The electronics bay of a spray drone has a flat floor and a lift-off cover. This part closes the joint between them.
- Floor outline, from the bay's inner end on the centre line, in mm: (174, ±130), (158, ±203), (1.5, ±203), with 5 mm corners.
- The cover's rim is 2.2 mm thick and follows that outline. Hard stops hold it 1.4 mm above the floor.
- The part stays on the floor when the cover is lifted for service.
- Hosed from all sides every evening; sun, dust and spray chemicals.
- 1,000 are needed each year.

Hard stops set the gap at 1.4 mm, so the seal has to be soft enough to fill it without lifting the cover. I choose closed-cell foam 2 mm thick. It is squeezed by 0.6 mm, or 30%, and its closed cells don't soak up wash water.

The ring follows the floor's outline and is 7 mm wide. The rim covers only 2.2 mm of that. The other 4.8 mm lie inside the rim. They give the adhesive a hold on the floor and forgive a rim that sits slightly too far in. They don't help on the side where the rim sits too far out, as ring and rim share their outer edge: 0.5 mm off leaves 1.7 mm of the rim on the foam.

Strips would be cheaper in foam but leave joints at the six corners, where water gets in. I cut the ring in one piece on a steel-rule die, with 5 mm corners inside and out.

The part in FreeCAD (millimetres):

```python
"""Head gasket."""

import FreeCAD as App
import Part
from FreeCAD import Vector

DECK_Y = 203
GASKET_T = 2
GASKET_W = 7
GASKET_R = 5
HEAD_PLAN = [(174, 130), (158, DECK_Y), (1.5, DECK_Y)]  # half outlines


def both(half):
    """Points on the +y side, followed by their mirror images."""
    return [*half, *((x, -y) for x, y in reversed(half))]


def shrunk(points, by):
    """The counterclockwise polygon with every side moved inward."""
    corners = [Vector(x, y, 0) for x, y in points]
    sides = [(b - a).normalize() for a, b in zip(corners, corners[1:] + corners[:1])]
    inward = [Vector(-s.y, s.x, 0) for s in sides]
    moved = [c + (inward[k - 1] + inward[k]) * (by / (1 + inward[k - 1].dot(inward[k]))) for k, c in enumerate(corners)]
    return [(p.x, p.y) for p in moved]


def slab(points, z0, z1, r):
    """Extrudes an outline with corners r from z0 to z1."""
    corners = [Vector(x, y, z0) for x, y in points]
    face = Part.Face(Part.makePolygon(corners + corners[:1]))
    solid = face.extrude(Vector(0, 0, z1 - z0))
    upright = [e for e in solid.Edges if abs(e.Vertexes[0].Z - e.Vertexes[-1].Z) > 0.5 * abs(z1 - z0)]
    return solid.makeFillet(r, upright)


HEAD_SEAL = both(HEAD_PLAN)
plan = HEAD_SEAL
width = GASKET_W
thickness = GASKET_T
r = GASKET_R

ring = slab(plan, 0, thickness, r)
ring = ring.cut(slab(shrunk(plan, width), 0, thickness, r))

result = ring
Part.show(result)
```
